- Closes the open rear end of a toy excavator's dummy cylinder, so that it looks solid and no small finger or grit gets in.
- Tube: ABS, 9 mm outside. Bore 6.6 mm at the rear face, narrowing by 0.55° a side.
- Inside the tube, a 3 mm pivot pin crosses the axis 7 mm from the rear face and must stay free.
- Cemented in; no load but a child's fingernail.
- Four in each toy: 240,000 a year.

A flush disc on a short spigot is all this needs. The disc matches the tube's 9 mm, so there is no edge for a fingernail, and is 1.2 mm thick.

The spigot is 6.45 mm across and 2.4 mm long. At its tip the bore has narrowed to about 6.55 mm, which still leaves 0.1 mm for cement. It ends 3.1 mm before the pivot pin. A small chamfer leads it in.

ABS bonds to the ABS tube with the same solvent cement and matches its colour. I core the spigot to 4.2 mm, so its wall is 1.1 mm and close to the disc's; a solid plug would leave a sink mark in the middle of the visible face. The injection mould opens along the axis, without slides.

CAD program (build123d, mm):

```python
"""Barrel cap."""

import math
from build123d import *

FINE = 0.6
GLUE_GAP = 0.1
BARREL_D = 9
ROD_D = 5


def face_of(arcs):
    """A face from arcs (start, middle, end) in order, joined by straight lines; a sharp corner is an arc of no length."""
    edges = []
    for (a, m, b), (c, _, _) in zip(arcs, arcs[1:] + arcs[:1]):
        if (b - a).length > 1e-6:
            edges.append(Edge.make_three_point_arc(a, m, b))
        if (c - b).length > 1e-6:
            edges.append(Edge.make_line(b, c))
    return Face(Wire(edges))


def outline(corners, inset=0):
    """A polygon of corners (x, y) or (x, y, radius), moved inward by inset."""
    if sum(a[0] * b[1] - a[1] * b[0] for a, b in zip(corners, corners[1:] + corners[:1])) < 0:
        corners = corners[::-1]
    arcs = []
    for before, here, after in zip(corners[-1:] + corners, corners, corners[1:] + corners[:1]):
        p = Vector(*here[:2])
        u, v = (p - Vector(*before[:2])).normalized(), (Vector(*after[:2]) - p).normalized()
        turn = math.atan2(u.cross(v).Z, u.dot(v))
        inward = Vector(-u.Y - v.Y, u.X + v.X).normalized()
        p += inward * (inset / math.cos(turn / 2))
        r = max(here[2] - math.copysign(1, turn) * inset, 0) if len(here) > 2 and here[2] else 0
        run = r * math.tan(abs(turn) / 2)
        arcs.append((p - u * run, p + inward * math.copysign(r / math.cos(turn / 2) - r, turn), p + v * run))
    return face_of(arcs)


def turned(profile, at=(0, 0), on=Plane.XY):
    """A profile of corners (r, z) revolved about an upright axis."""
    return Solid.revolve(outline(profile).moved(Plane.XZ.location), 360, Axis.Z).moved(on.location * Pos(at[0], at[1], 0))


def cone(at, d, z0, z1, draft=FINE, on=Plane.XY):
    """A round of diameter d at z0 that narrows toward z1; with a negative draft it widens."""
    shrink = abs(z1 - z0) * math.tan(math.radians(draft)) * (abs(z1 - z0) > 2.5 or abs(draft) > 3)
    return turned([(0, z0), (d / 2, z0), (d / 2 - shrink, z1), (0, z1)], at, on)


def boss(spots, d, z0, z1, draft=FINE, on=Plane.XY, mode=Mode.ADD):
    add([cone(at, d, z0, z1, draft, on) for at in spots], mode=mode)


def hole(spots, d, z0, z1, draft=0, on=Plane.XY):
    boss(spots, d, z0, z1, draft, on, Mode.SUBTRACT)


def peg(spots, d, z0, z1, on=Plane.XY):
    """Straight pegs with a lead-in at the free end z1."""
    lead = math.copysign(0.3, z1 - z0)
    add([turned([(0, z0), (d / 2, z0), (d / 2, z1 - lead), (d / 2 - 0.3, z1), (0, z1)], at, on) for at in spots])


ORIGIN = [(0, 0)]

with BuildPart() as cap:
    boss(ORIGIN, BARREL_D, 0, 1.2)
    peg(ORIGIN, ROD_D + 1.55 - GLUE_GAP, 0, -2.4)
    hole(ORIGIN, ROD_D - 0.8, -2.4, 0)

result = cap.part
```
